- Seat for a rubber buffer at the tip of a pallet stop's finger.
- Datum: the buffer's axis.
- Buffer: 40 diameter, with an M8 stud 10 long.
- Finger: plate 10 thick, standing on edge behind the pad, centred on the axis. Its tip ends 20 above the axis.
- The buffer passes on 2.4 kN when a loaded pallet overruns.
- The buffer gets replaced when worn, so it must come off with hand tools.
- Indoor use. Each vehicle has six, which makes 240 a year.

A 10 mm plate edge is too narrow to back a 40 mm buffer, and has no room for its thread. This 40 × 40 pad does both jobs. It supports the rubber across its full diameter and ends level with the finger's tip.

Thickness follows from the stud: 12 mm takes all 10 mm of thread with 2 to spare. Strength is no issue. The pad overhangs the finger by 15 mm each side, where about 900 N bends it to 7 MPa.

It is laser cut from S355, the same steel as the finger it is welded to, with 8 mm corner radii. The M8 hole is drilled and tapped after welding, so heat and spatter cannot spoil the thread, and it is masked for zinc plating. By then the finger closes the hole's back, so the drill runs on 6 mm into the finger's edge. This gives the tap's lead, up to 4 mm long, room beyond the stud; in 12 mm alone the stud would jam before the buffer seats.

The part in FreeCAD (millimetres):

```python
"""Finger pad."""

import FreeCAD as App
import Part
from FreeCAD import Vector

THICK_PLATE = 12
FINGER_BUFFER = (40, 30)


def holes(shape, d, points=((0, 0),)):
    """Through holes along z."""
    box = shape.BoundBox
    for x, y in points:
        shape = shape.cut(Part.makeCylinder(d / 2, box.ZLength + 2, Vector(x, y, box.ZMin - 1)))
    return shape


def slab(w, h, corner, z0, z1):
    """Rounded rectangle, extruded along z."""
    box = Part.makeBox(w, h, z1 - z0, Vector(-w / 2, -h / 2, z0))
    upright = [e for e in box.Edges if e.BoundBox.ZLength > (z1 - z0) / 2]
    return box.makeFillet(corner, upright)


pad = slab(FINGER_BUFFER[0], FINGER_BUFFER[0], 8, -THICK_PLATE, 0)
pad = holes(pad, 8)

result = pad
Part.show(result)
```
